Rear end of a pool robot's thruster: this piece closes the motor housing, carries the rear bearing and guards the propeller. Measure from the shaft's axis and the housing's rear face, z positive astern.

- Housing: 36 outside, 31.6 bore, 2.2 mm screws 20.2 either side of the axis.
- Stator spigot to be centred: 28 across, z -5 to -1.
- Rear bush: 5.5 H7 seat, 4 long overall, its flange bearing on z 22 from ahead.
- Propeller: 58 across; hub 12 across, z 28 to 43; turns both ways at up to 2,000 rpm.
- Hull wall and keel line are each 37 from the axis.

The bushes run in water and need a supply of it. Leaves and hair drift in from ahead and must not hang up. The bush takes about 3 N of thrust. Chlorine, salt, knocks on the pool's floor. 40,000 a year.

Closing, bearing and guarding all refer to the same axis, so I put them in one ASA moulding. A lip 4.5 mm deep centres it in the housing, and the hollow inside the lip takes the stator's spigot.

From there a cone narrows from 36 mm to the propeller hub's 12 mm, so the water reaches the blades' roots too. The bush sits near its tip. Its seat is cored at 5.3 mm and reamed to 5.5, since moulding alone won't give H7. Four 2.5 mm holes let water in to the bushes.

The duct is 64 mm inside, which leaves 3 mm round the propeller, and runs from z 20 to 46, past both ends of the hub. At 34.5 mm radius it clears the hull by 2.5. Four vanes carry it. Their front edges sweep back about 19 mm on the way out, so leaves slide off; the tool parts along the same edges.

The model, in CadQuery:

```python
"""Pod cap. A tail cone that leads the water to the whole propeller; it centres the stator and carries the rear bush and, on four vanes, the duct."""

import cadquery as cq

WALL = 2.2
RIB_DRAFT = 0.6
SMALL_CLEAR = 2.5
POD_R = 18
POD_EAR = 20.2
STATOR_SPIGOT = (28, 4)
BUSH_D = 5.5
BUSH_Z = (-33, 22)
BUSH_CORED = 5.3
CAP_THICK, CAP_LIP, TAIL_Z, GUARD_R, GUARD_Z = 2.5, 4.5, 26.5, 32, (20, 46)
PROP_HUB = (12, 15)


def turned(profile):
    """A profile of (radius, height) revolved about z."""
    return cq.Workplane("XZ").polyline(profile).close().revolve(360, (0, 0), (0, 1))


def cap_ears():
    return (
        cq.Workplane("XY")
        .rect(6, 2 * (POD_EAR + 3))
        .extrude(CAP_THICK)
        .edges("|Z")
        .fillet(2.95)
    )


def tail_room():
    """The hollow of a cap's tail cone, up to the seat of the rear bush."""
    r = STATOR_SPIGOT[0] / 2 + 0.05
    return turned([(0, -CAP_LIP - 1), (r + 0.06, -CAP_LIP - 1), (r, 0), (r - 0.1, 7), (PROP_HUB[0] / 2, BUSH_Z[1]), (0, BUSH_Z[1])])


def vane_edge():
    """(radius, z) of both ends of the swept leading edge of a cap's vanes, off which leaves slide."""
    return (POD_R - 1, CAP_THICK), (GUARD_R + 0.1, GUARD_Z[0] + 1.2)


reamed = True

(mouth, end), lip = GUARD_Z, POD_R - WALL - 0.2
(root, root_z), (tip, tip_z) = vane_edge()

vane = (
    cq.Workplane("XZ")
    .polyline([(root, root_z), (tip, tip_z), (tip + 1, tip_z), (tip + 1, TAIL_Z), (7, TAIL_Z - 5)])
    .close()
    .extrude(2, both=True)
)
rib = (
    cq.Workplane("XY")
    .center((5 + GUARD_R + 2) / 2, 0)
    .rect(GUARD_R + 2 - 5, 2.4)
    .extrude(TAIL_Z + 1, taper=RIB_DRAFT)
)
vane = rib.intersect(vane)

tail = (
    cq.Sketch()
    .polygon([
        (0, -CAP_LIP),
        (lip - 0.4, -CAP_LIP),
        (lip - 0.09, 0.4 - CAP_LIP),
        (lip, 0),
        (POD_R, 0),
        (POD_R - 0.1, 4.5),
        (PROP_HUB[0] / 2, TAIL_Z),
        (0, TAIL_Z),
        (0, -CAP_LIP),
    ])
    .vertices(cq.selectors.NearestToPointSelector((POD_R - 0.1, 4.5, 0)))
    .fillet(10)
)
cap = cq.Workplane("XZ").placeSketch(tail).revolve(360, (0, 0), (0, 1))
cap = cap.union(cap_ears())
for k in range(4):
    cap = cap.union(vane.rotate((0, 0, 0), (0, 0, 1), 45 + 90 * k))
cap = cap.union(turned([
    (GUARD_R, tip_z),
    (GUARD_R + 0.7, mouth),
    (GUARD_R + WALL - 0.5, mouth),
    (GUARD_R + WALL + 0.3, tip_z),
    (GUARD_R + WALL - 0.15, end),
    (GUARD_R + 0.45, end),
]))

cap = cap.cut(tail_room())
bush = cq.Workplane("XY", origin=(0, 0, BUSH_Z[1] - 1)).circle((BUSH_D if reamed else BUSH_CORED) / 2).extrude(8)
screws = (
    cq.Workplane("XY", origin=(0, 0, -1))
    .pushPoints([(0, POD_EAR), (0, -POD_EAR)])
    .circle(SMALL_CLEAR / 2)
    .extrude(5)
)
# water reaches the bushes
water = cq.Workplane("XY", origin=(0, 0, 5)).polarArray(11, 0, 360, 4).circle(2.5 / 2).extrude(20)
cap = cap.cut(bush).cut(screws).cut(water)

result = cap
```
